- Two of these discs on pillars make the free wheel at one end of a pinned track.
- The track wraps 20 links of 8 mm to a turn, with its pins on a radius of 25.57. A link's inner face lies 1.2 mm inside the line between its pins, and its hinge knuckles are 3 mm in diameter.
- A flanged ball bearing sits at the centre: outside diameter 7, flange 8.2 x 0.6, with 1.9 mm of ring behind the flange. The outer ring turns with the disc and must not creep.
- Three M3 screws on a 17 mm circle join the disc to its pillars.
- Speed 350 rpm; up to 22 N on one disc from weight and track pull.
- Low mass is welcome.
- 12,000 a year, for dry indoor use.

First the diameter. The middle of a wrapped link lies 25.57 x cos 9° = 25.26 mm out, so its inner face is at 24.06 mm. The knuckles reach in to 24.07 mm. A plain 48 mm disc therefore supports both almost evenly and needs no teeth.

Sheet of 2 mm just houses the bearing's 1.9 mm of ring, with the flange seated on the outer face. I stamp the disc from aluminium 5052-H32. A pierced edge is too rough for a bearing, so the seat is reamed afterwards to a 7 N7 press fit, with a 0.2 mm lead-in on the flange side. The seat is plugged during anodising to keep its size.

Three windows between radii of 11.5 and 19 mm take out weight. They leave a 5 mm rim and wide spokes in line with the screws.

CAD program (CadQuery, mm):

```python
"""Idler disc."""

import math

import cadquery as cq

SHEET = 2
WINDOW_R0, WINDOW_R1, WINDOW_CORNER = 11.5, 19, 1
LOCATOR_R, LOCATOR_D = 18, 3
WHEEL_HOLE_D = 3.2
IDLER_D, IDLER_SCREW_R, IDLER_WINDOW = 48, 8.5, 72
BEARING_D = 7
BEARING_SEAT_D, SEAT_LEAD_IN = BEARING_D - 0.01, 0.2


def disc_openings(screw_r, window_angle):
    """Three windows, three screw holes between them, and the hole that lines two discs up."""
    c = math.cos(math.radians(window_angle / 2))
    s = math.sin(math.radians(window_angle / 2))
    window = (
        cq.Workplane("XY")
        .moveTo(WINDOW_R0 * c, -WINDOW_R0 * s)
        .lineTo(WINDOW_R1 * c, -WINDOW_R1 * s)
        .threePointArc((WINDOW_R1, 0), (WINDOW_R1 * c, WINDOW_R1 * s))
        .lineTo(WINDOW_R0 * c, WINDOW_R0 * s)
        .threePointArc((WINDOW_R0, 0), (WINDOW_R0 * c, -WINDOW_R0 * s))
        .close()
        .extrude(SHEET)
        .edges("|Z")
        .fillet(WINDOW_CORNER)
    )
    openings = (
        cq.Workplane("XY")
        .polarArray(screw_r, 0, 360, 3)
        .circle(WHEEL_HOLE_D / 2)
        .extrude(SHEET)
    )
    openings = openings.union(
        cq.Workplane("XY").center(LOCATOR_R, 0).circle(LOCATOR_D / 2).extrude(SHEET)
    )
    for angle in (60, 180, 300):
        openings = openings.union(window.rotate((0, 0, 0), (0, 0, 1), angle))
    return openings


openings = disc_openings(IDLER_SCREW_R, IDLER_WINDOW)
disc = (
    cq.Workplane("XY")
    .circle(IDLER_D / 2)
    .circle(BEARING_SEAT_D / 2)  # press seat of an MF74 bearing
    .extrude(SHEET)
    .faces(">Z")
    .edges(cq.selectors.RadiusNthSelector(0))
    .chamfer(SEAT_LEAD_IN)
    .cut(openings)
)

result = disc
```
